Core of a joystick mechanism: it tilts about a pivot and carries everything that moves. Heights are from the pivot's centre.

- Pivot: a plastic ball bored 9.25 mm above -2 and 7.2 mm below, with an internal shoulder at -2 that takes the spring's pull.
- A 2.5 x 20 mm spring pin crosses the centre and stops the stub turning.
- Under the pivot, a sliding seat and an actuator, bored about 7.3 mm at their narrowest, stack down to -29. They must be held there against a 15 N spring.
- Upper end: takes a removable shaft, 9 mm in diameter, with an M6 stud 8 mm long. The joint must be above +5, and below +13, 1 mm short of a closing lid.
- Nothing below -32.5.
- 70 N sideways, 64 mm above the centre, is resisted by a stop at -25.6.
- It must allow holding with a spanner.
- 4,000 a year, indoors.

Bending decides this part: 70 x 64 = 4,480 N mm at the pivot. I turn it from 11SMnPb30 bar, mill the flats, cross-drill it and chrome it.

The upper part is 9 mm in diameter, from the shoulder at -2 to the joint at +11.5. Below, 7 mm runs down to -31. At the neck the moment is 175 x 23.6 = 4,130 N mm, and 4,130 / 33.7 gives 123 MPa. The section at the cross hole is about as highly stressed, because the 5 mm tapping drill reaches -0.5 and meets that hole. The pin is then gripped mainly in the 2 mm walls on either side.

The M6 thread is 9.5 mm deep, so the shaft's shoulder seats before its stud bottoms. A countersink helps it start. Flats 8 mm across take a spanner but leave a 1 mm wall round the thread. The part's thinnest place is lower down: 0.75 mm between the cross hole, which reaches -1.25, and the shoulder at -2.

A groove 5 mm in diameter at -29 takes a standard E-clip, which holds the stack.

CAD program (FreeCAD, mm):

```python
"""Stick stub."""

import FreeCAD as App
import Part
from FreeCAD import Vector

EDGE = 0.3
SHAFT_D = 9
SEAM_Z = 11.5
STUB_FLATS = 8
STUB_FLATS_L = 5.5
STICK_THREAD = 6
STUB_TAP = 9.5
STUB_DRILL = 12
STUB_SINK = 6.4
PIN_D = 2.5
STUB_D, STUB_SHOULDER, STUB_END, CLIP_Z, CLIP_GROOVE, CLIP_T = 7, -2, -31, -29, 5, 0.7

shaft = Part.makeCylinder(SHAFT_D / 2, SEAM_Z - STUB_SHOULDER, Vector(0, 0, STUB_SHOULDER))
stub = shaft.fuse(
    Part.makeCylinder(STUB_D / 2, STUB_SHOULDER - STUB_END, Vector(0, 0, STUB_END))
)
end_edges = [e for e in stub.Edges if round(e.CenterOfMass.z, 3) in (STUB_END, SEAM_Z)]
stub = stub.makeChamfer(EDGE, end_edges)

# groove for an E-clip DIN 6799 size 5
groove_w = CLIP_T + 0.05
groove_pos = Vector(0, 0, CLIP_Z - groove_w)
groove = Part.makeCylinder(STUB_D, groove_w, groove_pos).cut(
    Part.makeCylinder(CLIP_GROOVE / 2, groove_w, groove_pos)
)
stub = stub.cut(groove)

tap = Part.makeCylinder(STICK_THREAD / 2, STUB_TAP, Vector(0, 0, SEAM_Z - STUB_TAP))
sink = Part.makeCone(0, STUB_SINK / 2, STUB_SINK / 2, Vector(0, 0, SEAM_Z - STUB_SINK / 2))
drill = Part.makeCylinder((STICK_THREAD - 1) / 2, STUB_DRILL, Vector(0, 0, SEAM_Z - STUB_DRILL))
stub = stub.cut(tap).cut(sink).cut(drill)

pin = Part.makeCylinder(PIN_D / 2, 2 * SHAFT_D, Vector(-SHAFT_D, 0, 0), Vector(1, 0, 0))
stub = stub.cut(pin)

# flats for an 8 mm spanner
for side in (-1, 1):
    y = side * (STUB_FLATS + SHAFT_D) / 2
    flat = Part.makeBox(
        SHAFT_D,
        SHAFT_D,
        STUB_FLATS_L,
        Vector(-SHAFT_D / 2, y - SHAFT_D / 2, SEAM_Z - STUB_FLATS_L),
    )
    stub = stub.cut(flat)

result = stub
Part.show(result)
```
